A wheel's fixed axle lies in an open slot at the front end of a suspension arm, and this part holds it there. The axle is 17 mm round with two flats, 7 mm before and behind its centre. The arm is 30 mm wide, and its end face stops 0.5 mm short of that centre. Four M6 threads in this face, 14 mm deep, sit 7.5 mm each side of the arm's middle and 16 mm above and below the axle. The motor twists the axle with up to 20 N m, a kerb can push the wheel back with 4.6 kN, 61 mm outboard of the arm, and the wheel must come off with hand tools. A brake plate lies flush against the arm's outboard side, and a body panel stands 56 mm ahead of the axle. Expect road spray, and a need for 100 a year.

Clamping on the flat stops the axle from turning without relying on a tight slot. With about 4 kN in each of four screws, 16 kN press on a flat 9.6 mm wide. To rock it, the axle would need 16 kN × 4.8 mm = 77 N m, nearly four times the motor's peak.

I mill the cap from 6061-T6 bar, 30 × 48 mm and 17.5 mm thick. Its slot is 17.4 mm high, so it touches only the flat, and 1 mm stays open between cap and arm; the screws therefore always clamp the axle. Behind the slot 11 mm of metal remain, which bend with about 180 MPa, below the alloy's yield. A square kerb blow pries with 4.6 kN × 61 mm = 281 N m against the clamp's 16 kN × 15 mm = 240, so the joint may open briefly; that needs a test.

Four 6.6 mm holes pass the screws, whose heads face forward. The cap is tumbled and anodised against the spray.

The model, in CadQuery:

```python
"""Axle cap."""

import cadquery as cq

ARM_WIDTH = 30
CLAMP_HALF, CLAMP_GAP, CAP_THICK, CLAMP_SCREWS = 24, 0.5, 18, (7.5, 16)
BEARING_BORE = 17
AXLE_FLATS = 14
CLEARANCE = {3: 3.4, 4: 4.5, 5: 5.5, 6: 6.6, 8: 9}

AXLE_SLOT = BEARING_BORE
CAP_SLOT = AXLE_SLOT + 0.4

slot = cq.Workplane("XY").box(AXLE_FLATS / 2, 2 * ARM_WIDTH, CAP_SLOT, centered=(False, True, True))

cap = (
    cq.Workplane("YZ", origin=(CLAMP_GAP, 0, 0))
    .rect(ARM_WIDTH, 2 * CLAMP_HALF)
    .extrude(CAP_THICK - CLAMP_GAP)
    .edges("|X")
    .fillet(2)
    .cut(slot)
    .faces(">X")
    .workplane(origin=(CAP_THICK, 0, 0))
    .rarray(2 * CLAMP_SCREWS[0], 2 * CLAMP_SCREWS[1], 2, 2)
    .hole(CLEARANCE[6])
)

result = cap
```
